- Need: 20,000 wheels a year for the second reduction of a servo gearbox, greased, 366 rpm, 0.6 N m at stall.
- Heights are from the wheel's underside, on its own axis.
- Driving pinion: 12 teeth, module 0.4, 20 degrees, shift +0.5, 14 mm away, teeth from -0.5 to 2.7 mm. Ratio 58:12.
- A fixed pedestal stands on the axis inside the wheel: 9.2 mm across up to 2.1 mm, then 6.4 mm across up to 5.55 mm.
- Above the pedestal the wheel must hold and drive a hardened pinion of 11 teeth, module 0.5, 25 degrees, shift +0.25, its teeth shortened to 6 mm across for 3.7 mm at that end. The pinion's lower face is at 5.7 mm.
- On the driving pinion's axis, a 13.4 mm gear turns from 2.8 mm up, and a 23.3 mm wheel from 10.3 mm up.

The pedestal fills the middle, so the wheel becomes a bell: teeth at the rim below, hub on top. The 10 mm cavity is 5.7 mm deep and clears the pedestal's wide foot by about 0.4 mm.

The 13.4 mm gear alongside limits the outside. A 13.8 mm dome leaves 14 - 6.72 - 6.9 = 0.38 mm to it and still gives the bell a 1.9 mm wall. The dome ends at 9.4 mm, under the wheel above.

The hub is 3.7 mm thick. Its broached hole follows the pinion's 11 shortened teeth, with 0.05 mm of press at their tips.

The rim has 58 teeth, shifted by -0.5 to suit the pinion. At 0.6 / 0.0116 = 52 N on 2.3 mm of face, free-cutting brass is enough, and it turns, broaches and hobs quickly.

The model, in build123d:

```python
"""Second wheel."""

import math
from collections import namedtuple
from build123d import *

Gear = namedtuple("Gear", "module teeth shift angle thinning")
THIN, THINNER = 0.015, 0.045  # taken off the teeth for backlash
SECOND_WHEEL = Gear(0.4, 58, -0.5, 20, THINNER)
SECOND_PINION = Gear(0.5, 11, 0.25, 25, THIN)
TOOTH_CHAMFER = 0.15
PRESS = 0.05
SECOND_FACE = 2.3
DOME_D = 13.8
DOME_H = 9.4
BELL_D = 10
BELL_H = 5.7
SIDES = (-1, 1)


def polar(radius, angle):
    return radius * math.cos(angle), radius * math.sin(angle)


def half_section(points):
    """The face of (radius, z) points, to be revolved about z."""
    return Face(Wire.make_polygon([(r, 0, z) for r, z in points]))


def tip_d(gear):
    return gear.module * (gear.teeth + 2 + 2 * gear.shift)


def root_d(gear):
    return gear.module * (gear.teeth - 2.5 + 2 * gear.shift)


def stub_d(pinion):
    """A pinion's teeth are shortened to this diameter where they are pressed into the wheel."""
    return pinion.module * (pinion.teeth + 1)


def socket_d(pinion):
    """The wheel's hole before it is broached: the next drill over the pinion's root."""
    return math.floor(10 * root_d(pinion) + 1) / 10


def half_tooth(gear, radius):
    """Half the angle that an involute tooth takes up at that radius."""
    alpha = math.radians(gear.angle)
    pitch_r = gear.module * gear.teeth / 2
    thickness = gear.module * (math.pi / 2 + 2 * gear.shift * math.tan(alpha)) - gear.thinning
    at = math.acos(min(1, pitch_r * math.cos(alpha) / radius))
    return thickness / (2 * pitch_r) + math.tan(alpha) - alpha - math.tan(at) + at


def toothed(gear):
    """Plan of a spur gear with a tooth on +x. Its tips stand a little over the blank, which trims them."""
    root, tip = root_d(gear) / 2, tip_d(gear) / 2 + 0.02
    base = max(root, gear.module * gear.teeth / 2 * math.cos(math.radians(gear.angle)))
    flank = [(r, half_tooth(gear, r)) for r in (base, base + 0.4 * (tip - base), tip)]
    foot, step, edges = flank[0][1], 2 * math.pi / gear.teeth, []
    for k in range(gear.teeth):
        for side in SIDES:
            edges.append(Edge.make_three_point_arc(*(polar(r, k * step + side * half) for r, half in flank)))
            if base > root:
                edges.append(Edge.make_line(polar(root, k * step + side * foot), polar(base, k * step + side * foot)))
        edges.append(Edge.make_line(*(polar(tip, k * step + side * flank[-1][1]) for side in SIDES)))
        edges.append(Edge.make_three_point_arc(*(polar(root, k * step + a) for a in (foot, step / 2, step - foot))))
    return Face(Wire(edges))


def serration(pinion):
    """Corners of the broached hole that fits the flanks of a pinion's shortened teeth and grips their tips."""
    inner, outer = socket_d(pinion) / 2, (stub_d(pinion) - PRESS) / 2
    ease = pinion.module / 5  # follows the fillet at the teeth's root
    flank = [(r, half_tooth(pinion, r)) for r in (inner + ease, (inner + outer) / 2, outer)]
    flank.insert(0, (inner, flank[0][1] + ease / inner))
    tooth = [(r, -half) for r, half in flank] + [(outer, 0)] + flank[::-1] + [(inner + 0.01, math.pi / pinion.teeth)]
    return [polar(r, 2 * math.pi * k / pinion.teeth + half) for k in range(pinion.teeth) for r, half in tooth]


def chamfered(diameter, z0, z1, size=TOOTH_CHAMFER):
    """(radius, z) points of a diameter with both edges broken."""
    r = diameter / 2
    return [(r - size, z0), (r, z0 + size), (r, z1 - size), (r - size, z1)]


def second_wheel_outside():
    dome = DOME_D / 2
    return [*chamfered(tip_d(SECOND_WHEEL), 0, SECOND_FACE), (dome, SECOND_FACE), (dome, DOME_H - 1), (dome - 1, DOME_H)]


wheel = SECOND_WHEEL
pinion = SECOND_PINION
section = [(0, BELL_H), (BELL_D / 2, BELL_H), (BELL_D / 2, 0), *second_wheel_outside(), (0, DOME_H)]

height = max(z for _, z in section)
with BuildPart() as part:
    extrude(toothed(wheel), height, dir=(0, 0, 1))
    revolve(half_section(section), Axis.Z, mode=Mode.INTERSECT)
    with BuildSketch():
        Polygon(*serration(pinion), align=None)
    extrude(amount=height, mode=Mode.SUBTRACT)

result = part.part
```
